A folding propeller's hub needs its upper half. Datum: the underside of this piece, on the rotor's axis.

It rests on two 10 mm posts at y = ±24, each with an M5 screw through it. At x = ±28 stand the blades' pivots: steel sleeves of 11.95 mm that rise 4.6 mm above the datum, the last 0.4 mm of it a chamfer, with M6 screws through them. Round each sleeve a rubber pad, 20 mm wide and 3 mm thick, lies on a 32 mm washer whose top is 0.3 mm below the datum. The pads should be squeezed by 0.6 mm, to give the blades some friction. At full speed each sleeve's upper end pushes outward with 1.4 kN. The piece spins in rain at up to 2,200 rpm. Yearly quantity 1,600.

The sleeve's end has to be held sideways, or the screw would carry the blade's pull. I use a 7 mm plate of 6061-T6, milled from the underside first, where all the fits are.

Each pivot has a stepped pocket. The first step is 22 mm wide and 2.1 mm deep. With the 0.3 mm gap below it, the pad has 2.4 mm of height and is squeezed by the 0.6 mm asked for. The second step is 12 mm wide and goes to 4.6 mm, so 2.5 mm of it takes the sleeve's end. Less the sleeve's chamfer, 2.1 mm bears: 1.4 kN on 25 mm2 is about 56 MPa, a fifth of the alloy's yield strength. That leaves 2.4 mm of metal under the M6 head.

The outline is an oval of 88 x 60 mm, which covers washers and posts. Its top edge has a 1.5 mm chamfer, and there is a 12 mm hole in the middle.

The part in FreeCAD (millimetres):

```python
"""Blade plate."""

import FreeCAD as App
import Part
from FreeCAD import Vector

CLEAR = {3: 3.4, 4: 4.5, 5: 5.5, 6: 6.6}
PIVOT_R = 28
POST_R = 24
SLEEVE_D = 12
SLEEVE_SUNK = 2.5
HUB_OVAL = (88, 60)
TOP_T = 7
BLADE_PLAY = 0.3
PAD_D, PAD_T, PAD_SQUEEZE = 20, 3, 0.6
PAD_RECESS = PAD_T - PAD_SQUEEZE - BLADE_PLAY
DOWN = (0, 0, -1)


def drill(shape, points, out, d, depth):
    """Holes from a face that looks along out."""
    inward = Vector(*out) * -1
    return shape.cut([Part.makeCylinder(d / 2, depth, Vector(*p), inward) for p in points])


length, width = HUB_OVAL
r = width / 2
x = length / 2 - r
outline = Part.Wire([
    Part.LineSegment(Vector(-x, -r, 0), Vector(x, -r, 0)).toShape(),
    Part.Arc(Vector(x, -r, 0), Vector(x + r, 0, 0), Vector(x, r, 0)).toShape(),
    Part.LineSegment(Vector(x, r, 0), Vector(-x, r, 0)).toShape(),
    Part.Arc(Vector(-x, r, 0), Vector(-x - r, 0, 0), Vector(-x, -r, 0)).toShape(),
])
plate = Part.Face(outline).extrude(Vector(0, 0, TOP_T))
plate = plate.makeChamfer(1.5, [e for e in plate.Edges if e.CenterOfMass.z > TOP_T - 0.01])
plate = drill(plate, [(s * PIVOT_R, 0, 0) for s in (1, -1)], DOWN, PAD_D + 2, PAD_RECESS)
plate = drill(plate, [(s * PIVOT_R, 0, 0) for s in (1, -1)], DOWN, SLEEVE_D, PAD_RECESS + SLEEVE_SUNK)
plate = drill(plate, [(s * PIVOT_R, 0, 0) for s in (1, -1)], DOWN, CLEAR[6], TOP_T)
plate = drill(plate, [(0, s * POST_R, 0) for s in (1, -1)], DOWN, CLEAR[5], TOP_T)
plate = drill(plate, [(0, 0, 0)], DOWN, 12, TOP_T)

result = plate
Part.show(result)
```
